Under the hub of a drone, two M2.5 screws come down through the lower plate, 22 mm apart, and stand out 2.8 mm below it. We need one piece that takes both threads, so that nobody has to hold loose nuts. A hard landing adds up to 170 N to each screw. Space is short in two of the four places: at both screws a side plate crosses, with a notch 6.6 mm wide and 3.6 mm high, measured from the plate's underside and centred within 0.1 mm on the screws. Between them a folding leg passes 3.6 mm below the plate. The part is in plain view. Quantity: 8,000 a year.

One bar with two threads replaces two nuts, and can't turn while the screws are driven. It is drilled, tapped and milled in outline from 6061-T6.

At 3 mm thick it covers the screw ends, which stop 0.2 mm short of its lower face. It leaves 0.6 mm in the notches and 0.6 mm above the passing leg. About 2.5 mm of full thread is engaged. Tightened to 0.3 N m, a screw pulls with about 0.3 / (0.2 × 0.0025) = 600 N, and a hard landing makes that 770 N. Over π × 2.5 × 2.5 / 2 = 9.8 mm² this is about 78 MPa in shear; 6061-T6 yields at about 160 MPa in shear, so aluminium threads are enough at that torque.

A 5 mm boss round each thread leaves 1.25 mm of wall and fits the 6.6 mm notch. Between the bosses the bar carries almost nothing, so it narrows to 3.6 mm, with 3 mm blends that a cutter can follow. Orange anodising protects it and suits its visible place.

The part in build123d (millimetres):

```python
"""Nut bar."""

from build123d import *

M25 = 2.5
CLAMP_BOLTS = 22
BAR_T, BAR_BOSS, BAR_WAIST, BAR_BLEND = 3, 5, 3.6, 3  # the nut bars lie under the lower plate


def nut_bar_outline():
    with BuildSketch() as shape:
        Rectangle(CLAMP_BOLTS, BAR_WAIST)
        with GridLocations(CLAMP_BOLTS, 0, 2, 1):
            Circle(BAR_BOSS / 2)
        fillet([v for v in shape.vertices() if abs(abs(v.Y) - BAR_WAIST / 2) < 0.01], BAR_BLEND)
    return shape.sketch


with BuildPart() as bar:
    extrude(nut_bar_outline(), amount=BAR_T)
    with GridLocations(CLAMP_BOLTS, 0, 2, 1):
        Hole(M25 / 2)

result = bar.part
```
